- Closes a robot's control cabinet; opened by hand for service.
- Datum: cabinet front face y = 0, inward negative; x from the middle, z from the floor's underside.
- Opening: x = ±185, z = 12 to 397, in 1.9 mm sheet. The door closes flush.
- Hinge: a 6.35 mm upright pin at x = −174, y = −10, held in lugs that end at z = 14.6 below and start at 395.3 above. It turns at least 90°.
- Lock: a 16 mm boss at x = 144, z = 257, and M4 screws below it at z = 227 and 149.
- At the +x side: a foam strip behind the door, from z = 53 to 217, pressed by the lock.
- It must be earthed through an M4 stud near the hinge.
- Dusty shop. 400 a year.

The pin needs two bearings, one above the other. Folding the top and bottom edges in by 20 mm provides both, and stiffens the 1.9 mm DC01 sheet. The sides stay flat, so there are only two bends and no corners to weld.

The door is 365 mm wide and spans z = 14.7 to 394.5. It rests on the lower lug with 0.8 mm free above. The hinge holes are 6.6 mm and are drilled in line after bending, since bends shift holes that are cut first.

They lie 8.5 mm from the door's edge. As the door swings, its front corner passes the opening's edge with 0.5 mm to spare; a hole only 5 mm from the edge would make it rub.

The earth stud goes in the lower lip at x = −130, out of sight and close to the hinge, so its wire hardly moves.

The foam covers less than half of one side, and round the rest the bare sheet would leave a gap of 2.5 to 2.7 mm for the dust. So rubber strips 20 mm wide and 0.5 mm thick cover the gap, each glued to the painted door along half its width.

At the lock side and, from x = −164 on, at the top and bottom, they lie on the door's face and stand 0.5 mm proud of it. At the top and bottom the glued half starts where the bend ends, 3.8 mm from the edge, which still leaves 3.5 mm of rubber on the cabinet's face. Left of x = −164 a strip on the face would jam as the door swings. There the lugs stand behind the gap, and only the 0.8 mm of play under the upper one stays open.

At the hinge side the door's edge swings inward, so the strip is glued to the door's back and reaches 7.5 mm behind the cabinet's sheet. It is 380 mm long, from z = 15 to 395, and its glued half is cut 5 mm shorter at each end to clear the bends. Its free edge swings 20.2 mm from the pin's axis; the cabinet's side wall is 22.1 mm away. It is bent back by hand while the door is hung.

The model, in CadQuery:

```python
"""Door."""

import cadquery as cq

SHEET = 1.9
PLATE = 12.7
CLEAR = {3: 3.4, 4: 4.5, 5: 5.5, 6: 6.6, 8: 9, 10: 11}

CABINET_D = 294
OPENING_W, OPENING_Z, DOOR_GAP, DOOR_LIP = 370, (12, 397), 2.5, 20
DOOR_Z = (SHEET + PLATE + 0.1, OPENING_Z[1] - DOOR_GAP)
HINGE = (-174, CABINET_D - 10)
LOCK_AT = (144, 257)
LOCK_BOSS = 16
LOCK_SCREWS = [(LOCK_AT[0], LOCK_AT[1] + y) for y in (-30, -108)]
EARTH_STUD_AT = (-130, -13)

# The sheet alone. Rubber strips 20 x 0.5 are glued on after painting, to cover the gap round it.
low, high = DOOR_Z
width = OPENING_W - 2 * DOOR_GAP
inside = (
    cq.Workplane("XY", origin=(0, -DOOR_LIP, low + SHEET))
    .box(width, DOOR_LIP - SHEET, high - low - 2 * SHEET, centered=(True, False, False))
    .edges("|X and >Y")
    .fillet(SHEET)
)
door = (
    cq.Workplane("XY", origin=(0, -DOOR_LIP, low))
    .box(width, DOOR_LIP, high - low, centered=(True, False, False))
    .edges("|X and >Y")
    .fillet(2 * SHEET)
    .cut(inside)
)

# hinge pin through both lips, earth stud in the lower one
door = (
    door.copyWorkplane(cq.Workplane("XY", origin=(0, 0, low)))
    .pushPoints([(HINGE[0], HINGE[1] - CABINET_D)])
    .circle(CLEAR[6] / 2)
    .cutBlind(high - low)
    .copyWorkplane(cq.Workplane("XY", origin=(0, 0, low)))
    .pushPoints([EARTH_STUD_AT])
    .circle(4 / 2)
    .cutBlind(SHEET)
)

# lock and its screws
door = (
    door.copyWorkplane(cq.Workplane("XZ"))
    .pushPoints([LOCK_AT])
    .circle((LOCK_BOSS + 0.5) / 2)
    .cutBlind(SHEET)
    .copyWorkplane(cq.Workplane("XZ"))
    .pushPoints(LOCK_SCREWS)
    .circle(CLEAR[4] / 2)
    .cutBlind(SHEET)
)

result = door
```
